On each side of a robot, an upright joins the boom's long side tube to the hinge on which the boom swings. Heights count from the hinge axis.

- The side tube is 30 mm round and runs fore and aft; its axis is 362 mm up.
- A 6 mm steel hinge plate reaches 95 mm up. Its outer face lies 15 mm inboard of the side tube's axis.
- The hinge screw's head, 22 mm over its corners, lies straight below the upright and must be reached with a spanner.
- A 22 mm tube meets the front face 336 mm up, and a 6 mm brace from 165 to 201 mm.
- Load at the hinge: 300 N vertically, 400 N fore and aft.
- Rain and mud; ten needed a year.

The fore-and-aft force bends the leg most, so the deeper side of a 30 × 40 × 2 mm S235 box tube points that way. At the brace's foot, 400 N × 165 mm = 66 N m. With a section modulus of about 2,750 mm³ that is 24 MPa.

The 30 mm width matches the side tube and puts the leg's inner face right against the hinge plate. Flat faces also suit the brace and the lower tube.

The leg starts 30 mm above the hinge axis, which leaves 19 mm over the screw's head for a spanner. It is 325 mm long. Its top is hollowed on the mill to the side tube's 15 mm radius, so the weld follows a close joint. The lower end is sawn square.

The part in CadQuery (millimetres):

```python
"""Boom leg, upright about its middle, which stands 192.5 mm above the hinge axis; y points to the rear.

The heights in the constants count from the ground, where the hinge axis is at 620.
"""

import cadquery as cq

TUBE_30_40 = (30, 40, 2)
BOOM_PIVOT = (130, 620)
BOOM_Z = 982
BOOM_TUBE = (30, 2)
LEG_Z = BOOM_PIVOT[1] + 30
COPE_30 = 7


def box_tube(section, length):
    """A sawn length of box tube along z, about its middle."""
    w, h, wall = section
    bore = cq.Workplane("XY").box(w - 2 * wall, h - 2 * wall, length).edges("|Z").fillet(wall)
    return cq.Workplane("XY").box(w, h, length).edges("|Z").fillet(2 * wall).cut(bore)


LEG_L = BOOM_Z - COPE_30 - LEG_Z
section = TUBE_30_40
length = LEG_L
beyond = COPE_30

cope = (
    cq.Workplane("XZ", origin=(0, 0, length / 2 + beyond))
    .circle(BOOM_TUBE[0] / 2)
    .extrude(section[1], both=True)
)

result = box_tube(section, length).cut(cope)
```
